Three times a year we need the latch shaft of a glider's line release. It lies across a body 26 mm wide, in two bushes of 8 mm bore and 8 mm length, flush with the body's outer faces. In the middle, the tail of a hook, 8 mm wide, bears on it with 630 N, and with 940 N at worst. When the shaft turns by 90° the tail must swing past its axis.

A servo turns it. The servo's case begins 20 mm from the body's middle, and its output spline points inward and ends at 15 mm. The spline has 25 teeth, 5.9 mm over the tips and 5.3 mm at the roots. Dry, the shaft needs about 1 N m. Play between servo and shaft would let the latch creep. It has to work wet and after weeks of standing.

The shaft is bearing, latch and coupling in one, so it is turned from stainless 17-4PH, aged to a yield strength of at least 1000 MPa and left bare. The hook's tail can't dent it, and no joint between latch and servo can slip. Tempered 42CrMo4 would be strong enough too, but blackening hardly keeps off rust: wet and left standing for weeks, such a shaft can seize in its bushes, and then the line can't be let go. Bare stainless steel can gall where the tail slides on it, so the half-round is greased.

The journal is 7.96 mm. Across the middle 9.5 mm it is milled to half: the round side holds the tail, and after 90° the flat lets it pass. The bushes begin 5 mm from the middle, so the half-round is well supported. At 940 N, counted to the middles of the bushes, it bends with about 3.3 N m on 12 mm³, or 275 MPa.

Outside the body the shaft grows to a 14 mm head, which also keeps it from sliding in. The servo's spline is broached 5 mm deep into the head, with 1.5 mm drilled below for chips. An M3 set screw through the head's wall presses on one tooth and takes up the play. The head ends 0.5 mm short of the servo's case.

CAD program (CadQuery, mm):

```python
"""Release shaft, of bare stainless 17-4PH aged to a yield strength of at least 1000 MPa. Along z, with its middle cut to half as the sear. Its head is broached for the servo's spline, and a set screw takes up the play."""

import math
import cadquery as cq

LEAD_IN = 0.5
SERVO_UP = 10
SPLINE_D, SPLINE_ROOT, SPLINE_TEETH, SPLINE_TOP, SPLINE_PLAY = 5.9, 5.3, 25, 15, 0.04
CHEEK_R = 13
HOOK = 8
RELEASE_D = 8
COUPLING = 14
RELEASE_SERVO_Y = 30


def between(a, b, count):
    return [a + (b - a) * k / count for k in range(count + 1)]


RELEASE_TIP, RELEASE_END, RELEASE_R = -CHEEK_R, RELEASE_SERVO_Y - SERVO_UP - 0.5, RELEASE_D / 2 - 0.02
RELEASE_SHAFT = [(0, RELEASE_TIP), (RELEASE_R - LEAD_IN, RELEASE_TIP), (RELEASE_R, RELEASE_TIP + LEAD_IN), (RELEASE_R, 0.2 - RELEASE_TIP), (COUPLING / 2, 0.2 - RELEASE_TIP), (COUPLING / 2, RELEASE_END), (0, RELEASE_END)]
SOCKET_D, SOCKET_DEPTH, CHIP_ROOM, SEAR_WIDTH = SPLINE_ROOT + 0.1, SPLINE_TOP - SERVO_UP, 1.5, HOOK + 1.5
COUPLING_SCREW_AT = (0, -COUPLING / 2, RELEASE_END - 2.8)


def spline_points(grow=0):
    """The servo's 25-tooth spline, with a tooth toward -y."""
    angles = between(-math.pi / 2, 1.5 * math.pi, 2 * SPLINE_TEETH)[:-1]
    return [(d / 2 * math.cos(a), d / 2 * math.sin(a)) for a, d in zip(angles, [SPLINE_D + grow, SPLINE_ROOT + grow] * SPLINE_TEETH)]


head = cq.Workplane("XY", origin=(0, 0, RELEASE_END))
sear = cq.Workplane("XY").box(2 * RELEASE_D, RELEASE_D, SEAR_WIDTH, centered=(True, False, True))
socket = head.circle(SOCKET_D / 2).extrude(-(SOCKET_DEPTH + CHIP_ROOM))
spline = head.polyline(spline_points(SPLINE_PLAY)).close().extrude(-SOCKET_DEPTH)
screw_hole = cq.Workplane("XZ", origin=COUPLING_SCREW_AT).circle(1.5).extrude(-COUPLING)

shaft = (
    cq.Workplane("XZ")
    .polyline(RELEASE_SHAFT)
    .close()
    .revolve(360, (0, 0), (0, 1))
    .cut(sear)
    .cut(socket)
    .cut(spline)
    .cut(screw_hole)
)

result = shaft
```
